An elastic stop pad is bonded on an iron ledge of a robot's turret. A retainer must keep it there if the bond lets go.

- The pad is 60 mm long, 28 mm high and 30 mm deep. Its front face is flush with the ledge's front.
- The ledge's front is flat down to the turret's disc: for 46 mm below the rear pad, and for 32 mm below the front pad, measured 7 mm beside its middle. It has two M5 threads 9 and 21 mm below the ledge's top edge, under the pad's middle.
- The rear pad's ledge is level. The front pad's ledge falls toward the robot's front at 52°. Both have an upstand at the end toward the robot's back, and are open at the other end. A wall stands 6 mm behind each pad.
- The arm lands on the pad's top and may sink 10 mm into it. It must not touch the retainer.
- On the rear pad the arm lands with a milled flat. From 6 mm in front of the pad outward, the arm's edge hangs 10 mm lower than this flat.
- At the front pad the arm's edge slopes by 1.5°, so a landing of 6.5 kN pushes the pad outward with 6,500 × tan 1.5° = 170 N.
- Spatter, dust, 0 to 45 °C.
- Two on each robot, 800 a year.

Pad and ledge are flush, so a flat strip is enough to hold the pad from the front. It is laser-cut from 4 mm S355, tumbled, painted and then tapped, with no bend.

The strip is 14 mm wide and 42 mm long. It covers the pad's lower 14 mm and leaves the upper 14 mm free, which is more than the arm sinks in. At the rear pad the arm's lower edge comes down 10 + 10 = 20 mm, but it passes 2 mm in front of the strip and stays 12 mm above the screws' heads. Two screws in line stop it from turning.

During a landing, friction of only 170 / 6,500 = 0.03 between pad and ledge takes the outward push. The strip has the pad's swelling to hold, though. The holes of its two screws are 5.5 mm and the corners are rounded by 2 mm.

A full landing sets the strip's thickness and steel. The pad is pressed with 6,500 / (60 × 30) = 3.6 MPa, and swells against 14 × 14 mm of the strip with at most 700 N. This acts 12 mm above the edge of the upper screw's head. A strip of 3 mm has a section of 14 × 3² / 6 = 21 mm³ there: 700 × 12 / 21 = 400 MPa, where DC01 yields at 280 MPa or less. With 4 mm it is 14 × 4² / 6 = 37 mm³ and 225 MPa, where S355 yields at 355 MPa.

A plain strip doesn't keep a loose pad on the front ledge. At 52° the pad needs a friction of 1.28 to stay, and it slides off the open end. So the strip has a third hole, tapped M5, on its centre line and 9 mm below its upper end. An M5 × 16 set screw with thread lock is turned in last, flush with the strip's front. It stands 12 mm deep in the pad, and still 6 mm if the loose pad slips back to the wall. The pad's designer is asked for a hole for it in the middle of the pad's front, 10 mm wide and 15 mm deep, with its centre 7 mm above the underside. When a full landing squeezes this hole shut, the screw takes about 3.6 × 5 × 12 = 220 N, which it bears easily.

The part in CadQuery (millimetres):

```python
"""Pad clip. Its back lies on z = 0, and its upper end on y = 0, 14 mm above the ledge's top edge."""

import cadquery as cq

CLEARANCE = {3: 3.4, 4: 4.5, 5: 5.5, 6: 6.6, 8: 9, 10: 11}

CLIP, CLIP_THICK = (14, 42), 4  # of S355, for the pad swells against it in a landing
CLIP_SCREWS = 5, [(0, v) for v in (-23, -35)]
PAD_SCREW = 5, [(0, -9)]  # stands in the pad, and keeps it on a sloping ledge


def make_pad_clip():
    m, places = CLIP_SCREWS
    d, pad_places = PAD_SCREW  # tapped through
    return (
        cq.Workplane("XY")
        .box(*CLIP, CLIP_THICK, centered=(True, True, False))
        .translate((0, -CLIP[1] / 2, 0))
        .edges("|Z")
        .fillet(2)
        .faces(">Z")
        .workplane(origin=(0, 0, CLIP_THICK))
        .pushPoints(places)
        .hole(CLEARANCE[m])
        .pushPoints(pad_places)
        .hole(d)
    )


result = make_pad_clip()
```
